A disposable cassette is pressed by hand straight down onto a 10 mm deck, and this part holds its front edge until the user lifts it straight off again. Taking the deck's top face and the part's centre as datum, the cassette's edge face lies 5 mm to the front with its top 6.5 mm up; turning drivers, sealed in 20 mm bores, stand 36 mm to either side and 4.5 mm to the back, and screw heads begin 27 mm below the deck's face. The deck may be cut to suit, but a spill must not run through it, and the catch should resist with no more than about 20 N in all; one is needed per instrument, 150 a year.

Two sprung leaves hold the edge, each 7 mm wide and 2.5 mm thick. Their barbs stand 2 mm over the edge and are ramped on both sides, so the cassette snaps in and out without a release.

A leaf rising only from the deck would be short and stiff. These are rooted about 20 mm below its face, which gives some 28 mm of free length. Bending one by 2 mm takes 3 x 1,650 x 9.1 x 2 / 28³ = 4 N, with about 1 % strain. On the barbs' 45 degree undersides, with friction of 0.2, that makes about 12 N in all to lift the cassette off.

Each leaf stands in its own closed well, 1.6 mm thick, so liquid collects there and doesn't pass the deck. The wells end 23 mm down, above the screw heads. A 37 x 30 mm plate, 2 mm thick, lies flush in the deck under three M2 screws. It is bedded in silicone; without that, a spill would run under its edge and down through the deck's slots round the wells. At the plate's two ends these slots reach 0.1 mm past it and leave it no seat, so the silicone must also fill the 0.3 mm gap round each well.

Sintered PA12 is springy and makes leaf and well in one piece without a mould.

The model, in FreeCAD:

```python
"""Front catch. Two leaves with barbs of 2 mm, ramped on both sides: the cassette goes straight down over the drivers, and lifts straight off.
z = 0 is the plate's underside, 2 mm below the deck's top face; the front is toward -y."""

import math

import FreeCAD as App
import Part
from FreeCAD import Vector

CATCH_L = 37
CATCH_W = 30
CATCH_T = 2
CATCH_SCREWS = [(-14, 10), (14, 10), (0, -10)]
FRONT_WELLS = [(x, 3.5, -10.5, -4) for x in (-12, 12)]
LEAF_T, LEAF_ROOT, WELL_WALL = 2.5, -18, 1.6


def outline(points):
    """A closed outline through (u, v) or (u, v, corner radius)."""
    corners = []
    for i, p in enumerate(points):
        before, after = points[i - 1], points[(i + 1) % len(points)]
        corner = Vector(p[0], p[1], 0)
        radius = p[2] if len(p) > 2 else 0
        if not radius:
            corners.append((corner, None, corner))
            continue
        back = (Vector(before[0], before[1], 0) - corner).normalize()
        ahead = (Vector(after[0], after[1], 0) - corner).normalize()
        half = back.getAngle(ahead) / 2
        reach = radius / math.tan(half)
        middle = corner + (back + ahead).normalize() * (radius / math.sin(half) - radius)
        corners.append((corner + back * reach, middle, corner + ahead * reach))

    edges = []
    for i, (start, middle, end) in enumerate(corners):
        edges.append(Part.LineSegment(corners[i - 1][2], start).toShape())
        if middle is not None:
            edges.append(Part.Arc(start, middle, end).toShape())
    return Part.Face(Part.Wire(edges))


def prism(face, start, end):
    """Extrudes a face between two heights over the XY plane."""
    return face.translated(Vector(0, 0, start)).extrude(Vector(0, 0, end - start))


def rounded(length, width, radius, x=0, y=0):
    u, v = length / 2, width / 2
    return outline([(x + a * u, y + b * v, radius) for a, b in ((-1, -1), (1, -1), (1, 1), (-1, 1))])


def rod(d, z0, z1, x=0, y=0):
    return Part.makeCylinder(d / 2, z1 - z0, Vector(x, y, z0))


CLEARANCE = {2: 2.4, 3: 3.4, 4: 4.5, 5: 5.5, 6: 6.6, 8: 9}


def well_outline(well, more, y=0):
    x, half, front, back = well
    return rounded(2 * (half + 1.2 + more), back - front + 2 * more, 1.4 + more, x, y + (front + back) / 2)


wells = FRONT_WELLS
leaf = [(-5 - LEAF_T, LEAF_ROOT - 1), (-5, LEAF_ROOT - 1), (-5, 8.5), (-3, 10.5, 0.5), (-3, 11.3, 0.5), (-5.7, 16, 1), (-9.5, 16, 1.5), (-9.5, 5), (-5 - LEAF_T, 1)]

part = prism(rounded(CATCH_L, CATCH_W, 3), 0, CATCH_T)
part = part.multiFuse([prism(well_outline(well, WELL_WALL), LEAF_ROOT - 3, 1) for well in wells]).removeSplitter()

for well in wells:
    part = part.cut(prism(well_outline(well, 0), LEAF_ROOT, CATCH_T + 1))
for x, y in CATCH_SCREWS:
    part = part.cut(rod(CLEARANCE[2], -1, CATCH_T + 1, x, y))

# The leaf's outline is in (y, z), and its width is along x
upright = App.Placement(Vector(0, 0, 0), App.Rotation(Vector(1, 1, 1), 120)).toMatrix()
leaves = [prism(outline(leaf), x - half, x + half).transformed(upright) for x, half, *_ in wells]

result = part.multiFuse(leaves).removeSplitter()
Part.show(result)
```
